- Seal of a hand air pump: it holds 3 bar on the downstroke and lets outside air past on the upstroke, so the pump needs no inlet valve.
- Datum: the underside of the piston's land, 21.3 mm across. Below it come a groove 10 mm across and 3 mm long, then a retaining rim 13 mm across and 1.5 mm long.
- The rim's end is hollow, 7 mm across, with a screw head inside. Air must not leak past that screw.
- The polished bore is drafted: about 22.0 mm where the seal ends its downstroke, 23.8 mm where it ends its upstroke, 100 mm higher.
- At the bottom the cylinder's floor is 9.5 mm below the datum; in its middle a valve tail stands 3 mm high.
- Greased; traces of cleaners and garden chemicals.
- 200,000 a year.

Sealing one way and leaking the other is what a lip does. I point it down, so pressure under the piston spreads it and suction folds it in. NBR is elastic enough for that and suits the grease.

The bore grows by 1.8 mm over the stroke, so the lip must follow it. Moulded 24.2 mm across, it is squeezed 1.1 mm a side at the bottom and still 0.2 mm at the top. It is 5 mm long and thins from 1.8 to 1.1 mm, to bend easily.

A 3 mm web fills the piston's groove. Its 9.8 mm hole stretches over the 13 mm rim and closes on the 10 mm root. Below, a closed face 1.5 mm thick covers the screw, so no separate seal is needed there. That face stays 0.5 mm above the valve's tail, and the lip 1.5 mm above the floor.

It is compression moulded, parted at the lip's end face. The lip is widest there, so the flash lies on its outer edge, the one that seals against the bore. It must be trimmed off flush all round, without nicks.

The part in CadQuery (millimetres):

```python
"""Piston cup. Its back, at z = 0, lies against the piston's land; its closed face covers the screw."""

import cadquery as cq

BEAD = 0.1  # the hole's radius is this much smaller than that of the piston's root
PISTON_D = 21.3
PISTON_ROOT = 10
RETAINER_D = 13
RETAINER_T = 1.5
CUP_D, CUP_H, CUP_WEB, CUP_LIP, CUP_FACE = 24.2, 8, 3, 1.1, 1.5  # as moulded; greased, it lets air by on the way up and seals on the way down
CUP_Z = RETAINER_T + CUP_WEB


def rims(*radii):
    """Picks the circular edges of the given radii."""
    return lambda edge: any(abs(edge.radius() - r) < 1e-4 for r in radii)


root, heel, lip, pocket, face = PISTON_ROOT / 2 - BEAD, PISTON_D / 2, CUP_D / 2, RETAINER_D / 2, -CUP_Z - CUP_FACE
cup = (
    cq.Workplane("XZ")
    .polyline([
        (root, 0), (heel, 0), (heel, -CUP_WEB), (lip, -CUP_H), (lip - CUP_LIP, -CUP_H), (heel - 1.8, -CUP_WEB),
        (pocket + CUP_FACE + 0.1, -CUP_WEB), (pocket + CUP_FACE - 0.1, face), (0, face), (0, -CUP_Z),
        (pocket, -CUP_Z), (pocket, -CUP_WEB), (root, -CUP_WEB),
    ])
    .close()
    .revolve(360, (0, 0, 0), (0, 1, 0))
    .edges("%CIRCLE").filter(rims(heel - 1.8, pocket + CUP_FACE + 0.1)).fillet(0.3)
    .edges("%CIRCLE").filter(rims(pocket + CUP_FACE - 0.1)).fillet(1)
)

result = cup
```
